- Carries one motor of a small quadcopter out from the body. The same piece must serve all four corners.
- Datum: the craft's centre. The arm lies in the quarter where x and y are positive, and its neighbours fill the other quarters.
- Body: two flat plates clamp the root from above and below. Their edge crosses the arm 28.5 mm from the centre, along the diagonal.
- Body screws: M2 at (10, 10) and (10.5, 26.5), M3 at (15.6, 15.6).
- Motor: axis at (54.8, 54.8), M2 holes on a 12 mm circle at 0, 90, 180 and 270 degrees. Three screws are enough.
- Load: 6 N of thrust upward at the motor. The tip should move less than 0.2 mm.
- In a crash it must bend visibly, not split or splinter.
- 2,000 a year.

The arm must be stiff, serve both hands and bend before it breaks. I mill it from 3.5 mm sheet of 7075-T6 and anodise it. A flat piece with plain holes becomes the other hand when turned over.

The free length is 77.5 - 28.5 = 49 mm. A 7.6 mm width gives 27 mm⁴, so 6 N moves the tip 0.12 mm and stresses the root to 19 MPa. It yields at about 150 N.

The root reaches to within 0.05 mm of both centre planes. Neighbouring arms therefore lie 0.1 mm apart and don't touch as drawn. A knock that shifts one in its screw holes can bring it up against the next, which then helps to hold it.

The motor pad has three holes, at 0, 90 and 270 degrees. The one at 180 degrees would fall outside the arm's edge, and widening the pad for it would add mass at the tip. Holes are 2.2 mm for M2 and 3.2 mm for M3.

CAD program (build123d, mm):

```python
"""Arm."""

import math
from build123d import *

WHEELBASE = 155
MOTOR_XY = WHEELBASE / 2 * math.cos(math.radians(45))
ARM_T = 3.5
ARM_W = 7.6
M2_CLEAR = 2.2
M3_CLEAR = 3.2
POST_X = 10.5
POST_Y = 26.5
STACK_XY = 10  # 20 x 20 board pattern
ROOT_XY = 15.6
ROOT_GAP = 0.05  # each root stops this short of the frame's centre planes
MOUNT_R, SHAFT_HOLE = 6, 5  # M2 on a 12 mm circle
MOUNT_ANGLES = (0, 90, 270)
EDGE = ARM_W * math.cos(math.radians(45))
ROOT_SIDE = [(12, 6.6, 2), (16, 10.6, 3), (19, 11.6, 3)]
POST_LOBE = [(8, 32.5, 2.5), (8, 16.5, 4)]
MOTOR_PAD = [(-2.8, -2.8 - EDGE, 4), (1.5, -8.6, 2.2), (4.2, -4.4, 3), (8.6, -1.8, 2), (8.6, 1.4, 2), (5.2, 6, 2), (-2.6, 9.4, 0.8), (-5.6, EDGE - 5.6, 10)]
ARM_OUTLINE = [
    (ROOT_GAP, 3, 0.5), (3, ROOT_GAP, 0.5), (12, ROOT_GAP, 0.5),  # straight sides, 0.1 mm from the neighbouring roots
    *ROOT_SIDE, (20.4, 20.4 - EDGE, 3),
    *[(MOTOR_XY + x, MOTOR_XY + y, r) for x, y, r in MOTOR_PAD],
    (17.6, 17.6 + EDGE, 2.5), *POST_LOBE, (4, 13, 3), (ROOT_GAP, 13, 0.5),
]


def outline(corners):
    """A face from corners (x, y, radius)."""
    points = [Vector(x, y) for x, y, _ in corners]
    runs = []
    for k, (at, (*_, radius)) in enumerate(zip(points, corners)):
        back, on = (points[k - 1] - at).normalized(), (points[(k + 1) % len(points)] - at).normalized()
        half = math.acos(back.dot(on)) / 2
        reach = radius / math.tan(half)
        runs.append((at + back * reach, at + (back + on).normalized() * (radius / math.sin(half) - radius), at + on * reach, radius))
    edges = []
    for k, (start, middle, end, radius) in enumerate(runs):
        edges.append(Edge.make_line(runs[k - 1][2], start))
        if radius:
            edges.append(Edge.make_three_point_arc(start, middle, end))
    face = Face(Wire(edges))
    return face if face.normal_at().Z > 0 else -face


def polar(radius, angle):
    return radius * math.cos(math.radians(angle)), radius * math.sin(math.radians(angle))


with BuildPart() as arm:
    with BuildSketch():
        add(outline(ARM_OUTLINE))
    extrude(amount=ARM_T)
    with Locations((STACK_XY, STACK_XY), (POST_X, POST_Y)):
        Hole(M2_CLEAR / 2)
    with Locations((ROOT_XY, ROOT_XY)):
        Hole(M3_CLEAR / 2)
    with Locations((MOTOR_XY, MOTOR_XY)):
        Hole(SHAFT_HOLE / 2)
        with Locations(*[polar(MOUNT_R, angle) for angle in MOUNT_ANGLES]):
            Hole(M2_CLEAR / 2)

result = arm.part
```
